- Soft black tyre for a toy car; four per toy, 400,000 a year.
- Datum: wheel axis, Z 0 at the tyre's inner side, Z outward, mm.
- Hub: stiff plastic rim, Ø19.08 near its inner edge, growing to Ø19.4 at Z 7.9. From there a flange Ø20.4 runs to Z 8.9.
- Wheel arch: radius 14.2 round the axis. The axle is 13 above the road.
- It goes on by hand from the inner side, without glue, and must not come off in play.
- Up to 10 N on the tyre, on hard indoor floors that it must not scratch.

The axle's height fixes the diameter at 26 mm, which leaves 1.2 mm to the arch. TPE runs on ordinary moulding presses, grips hard floors and stretches enough to go on by hand.

The bore is 19 mm, so the rim stretches it by 0.4 % at the start and 2 % at the flange. The grip is greatest where the tyre seats. A recess 20.5 mm across takes the flange and leaves the outer side flush.

Solid, this section would be 3.5 mm thick, slow to cool and hard to stretch. A ring-shaped groove 7 mm deep hollows it from the inner side, where nobody sees it.

The tread has 40 notches on each side, 0.7 mm wide, set half a pitch apart. They are 0.54 mm deep near the middle and 0.44 mm where the rounded shoulders begin. A plain rib of 0.8 mm runs between them. The mould parts on that rib, so each row of notches draws straight out.

The model, in CadQuery:

```python
"""Tyre."""

import cadquery as cq

TYRE_D = 26
TYRE_WIDTH = 9
RIM_D = 19
TREADS = 40
RIM_SEAT = 7.9

outer, inner = TYRE_D / 2, RIM_D / 2

part = (
    cq.Workplane("XZ")
    .polyline([
        (inner, 0),
        (outer - 0.15, 0),
        (outer, TYRE_WIDTH / 2),
        (outer - 0.15, TYRE_WIDTH),
        (inner + 0.75, TYRE_WIDTH),
        (inner + 0.75, RIM_SEAT),
        (inner, RIM_SEAT),
    ])
    .close()
    .revolve(360, (0, 0, 0), (0, 1, 0))
    .edges("%CIRCLE")
    .edges(cq.selectors.RadiusNthSelector(-2))  # both shoulders
    .fillet(1.2)
)

# hollow from the inner side
hollow = (
    cq.Workplane("XZ")
    .polyline([(inner + 0.9, -1), (inner + 2.3, -1), (inner + 2.2, 7), (inner + 1, 7)])
    .close()
    .revolve(360, (0, 0, 0), (0, 1, 0))
)
part = part.cut(hollow)

for low, start in ((-1, 0), (TYRE_WIDTH / 2 + 0.4, 180 / TREADS)):
    grooves = (
        cq.Workplane("XY", origin=(0, 0, low))
        .polarArray(outer, start, 360, TREADS)
        .rect(1.1, 0.7)
        .extrude(TYRE_WIDTH / 2 + 0.6)
    )
    part = part.cut(grooves)

result = part
```
